- Job: one of two tracks on which a 70 kg rack unit rolls in, and out by 450 mm.
- Widths are from the rack's centre plane. Rollers, 32 mm in diameter, run from 209.5 to 217.5 mm. Other moving parts reach 220.5 mm. The rack posts begin at 225 mm.
- Lengths are from the front post's face. With the unit home, the rearmost roller axis is at 803.5 mm.
- The front end is welded to a 6 mm post plate with a 32.8 mm high opening for the rollers.
- A slider, 39.6 mm high inside, closes round the outside and carries the rear post's plate. It takes two M5 screws in a slot 110 mm between end centres. The slot's middle lies 81 mm ahead of the rear post, which stands at 650 to 890 mm.
- Load: 410 N from one roller, up to 343 N at mid-span.
- Dry data hall. 1,000 a year.

Only 4.5 mm is free between the moving parts and the posts. A 3 mm web fits there with 1 mm inside and 0.5 mm outside, so the rail is a channel folded from 3 mm S355, laser cut, and zinc plated after the post plate is welded on.

The track is 32.8 mm high, which gives the rollers 0.8 mm of play; the outside is 38.8 mm and enters the slider. The lips are 15.5 mm deep. Less thickness and bend radius, 9.5 mm stays flat under the 8 mm roller.

Bending at mid-span with posts 890 mm apart is 343 x 890 / 4 = 76 N m. On a section of about 1,780 mm³ that is 43 MPa.

The length of 820 mm keeps the last roller supported. Six M5 holes, 50 mm apart from 556.5 mm back, put at least two in the slider's slot at any setting. They are tapped straight into the web, so no nut stands in the rollers' way.

The model, in FreeCAD:

```python
"""Rail.

X runs to the rear from mid-length, 410 mm behind the front post's face.
Z runs toward the rack's centre plane from the web's outer face, 224.5 mm out.
RAIL_HOLES count from a plane RAIL_Y (8.5 mm) ahead of the post's face.
"""

import FreeCAD as App
import Part
from FreeCAD import Vector

DEPTH = 830
EAR_T = 2.5
ROLLER_D = 32
PLATE_T, RAIL_T, RAIL_PLAY = 6, 3, 0.8
RAIL_H = ROLLER_D + RAIL_PLAY + 2 * RAIL_T
RAIL_Y = EAR_T + PLATE_T
RAIL_L = DEPTH - 10
RAIL_LIP = 15.5
RAIL_HOLES = range(565, DEPTH, 50)


def rounded_bar(width, radius):
    """Bar along X on the XY plane, its two long bottom edges rounded."""
    bar = Part.makeBox(RAIL_L, width, RAIL_LIP, Vector(-RAIL_L / 2, -width / 2, 0))
    edges = [
        e for e in bar.Edges
        if e.BoundBox.XLength > 1 and e.BoundBox.ZMax < 0.01
    ]
    return bar.makeFillet(radius, edges)


channel = rounded_bar(RAIL_H - 2 * RAIL_T, RAIL_T).translated(Vector(0, 0, RAIL_T))

result = rounded_bar(RAIL_H, 2 * RAIL_T).cut(channel)

holes = [
    Part.makeCylinder(5 / 2, RAIL_LIP, Vector(y - RAIL_Y - RAIL_L / 2, 0, 0))
    for y in RAIL_HOLES
]

result = result.cut(Part.makeCompound(holes)).removeSplitter()

Part.show(result)
```
